- Keeps a walking toy's foot level: with the leg's main lever it forms a parallelogram.
- The lever's pivots are 121.2 apart. This part pivots 16 behind it, on a fixed 5 mm steel pin at the hip and a 4 mm steel pin in the foot.
- Along the hip pin, measured from the toy's middle: the lever's outer face is at 25.5, and the hip pin's head, or on the right leg its clip, begins at 35.1.
- Swings 11.4 degrees one way and 9.5 the other, 60 times a minute, greased.
- Worst load: 70 N fore or aft on the sole, 22 below the ankle.
- The foot should pitch as little as possible.
- One for each leg: 200,000 a year.

The 70 N on the sole turns the foot about the ankle. With the leg fully swung the bar's arm shrinks to 15.7 mm, so it sees 70 × 22 / 15.7 = 98 N, in pull or push.

A straight bar of 5.6 × 3.5 mm takes the pull at 98 / 19.6 = 5 MPa. Push decides the section: with 5 GPa for damp glass-filled nylon, it buckles in its swing plane at about 170 N. Sideways it is thinner, but the long hubs hold its ends, which allows up to 270 N. That stiffness is why it is PA6 with 30% glass, moulded with its eyes in one shot.

The pivots are 121.2 mm apart, like the lever's, so the foot stays parallel. Hubs 9.3 mm long fill the room along the hip pin, with 0.2 mm to the lever and 0.1 to the pin's head or clip, and keep the bar from leaning sideways. The holes are 0.1 mm over their pins: enough to turn freely, while play here would let the foot pitch.

CAD program (build123d, mm):

```python
"""Levelling bar."""

from functools import cache
from math import copysign, cos, radians, tan
from build123d import *

BOSS_DRAFT = 0.7
RUNNING = 0.1
FAR = 45  # well past both ends of the hubs, so that the holes go right through
HIP_Z = 142
ANKLE_Z = 22
STRIDE = 8
LEG = (HIP_Z - ANKLE_Z) / cos(radians(STRIDE))
LEVER_X = 22.5
LEVER_THICK = 3
BAR_X = 29
BAR_THICK = 3.5
BAR_WIDE = 5.6
SLEEVE_TO = 35
BAR_SLEEVE = 8.2
HIP_PIN = 5
HEEL_PIN = 4


def slant(angle):
    return tan(radians(angle))


def peg(seam, at, d, start, end, draft=BOSS_DRAFT):
    """A round boss or hole, d across at level start and widening by draft toward level end."""
    base = Plane(seam.from_local_coords((*at[:2], start)), x_dir=seam.x_dir.rotate(Axis((0, 0, 0), seam.z_dir), 20), z_dir=seam.z_dir * copysign(1, end - start))
    long = abs(end - start)
    return Solid.make_cone(d / 2, d / 2 + long * slant(draft), long, base) if draft else Solid.make_cylinder(d / 2, long, base)


def sleeve(at, d, start, end, thick):
    """The long hub that steadies a lever or bar of that thickness on its pin."""
    return [peg(Plane.XY, at, d - 0.2, start, 0), peg(Plane.XY, at, d - 0.2, end, thick)]


@cache
def make_levelling_bar():
    """As long as the lever, so that the foot stays level. The origin is on the hip pin's axis, y runs up, and z runs outward from 29 off the toy's middle."""
    with BuildPart() as part:
        with BuildSketch():
            with Locations((0, -LEG / 2)):
                Rectangle(BAR_WIDE, LEG)
            with Locations((0, 0), (0, -LEG)):
                Circle(BAR_SLEEVE / 2 + 0.1)
        extrude(amount=BAR_THICK)
        for y, d in ((0, HIP_PIN), (-LEG, HEEL_PIN)):
            add(sleeve((0, y), BAR_SLEEVE, LEVER_X + LEVER_THICK + 0.2 - BAR_X, SLEEVE_TO - BAR_X, BAR_THICK))
            add(peg(Plane.XY, (0, y), d + RUNNING, -FAR, FAR, 0), mode=Mode.SUBTRACT)
    return part.part


result = make_levelling_bar()
```
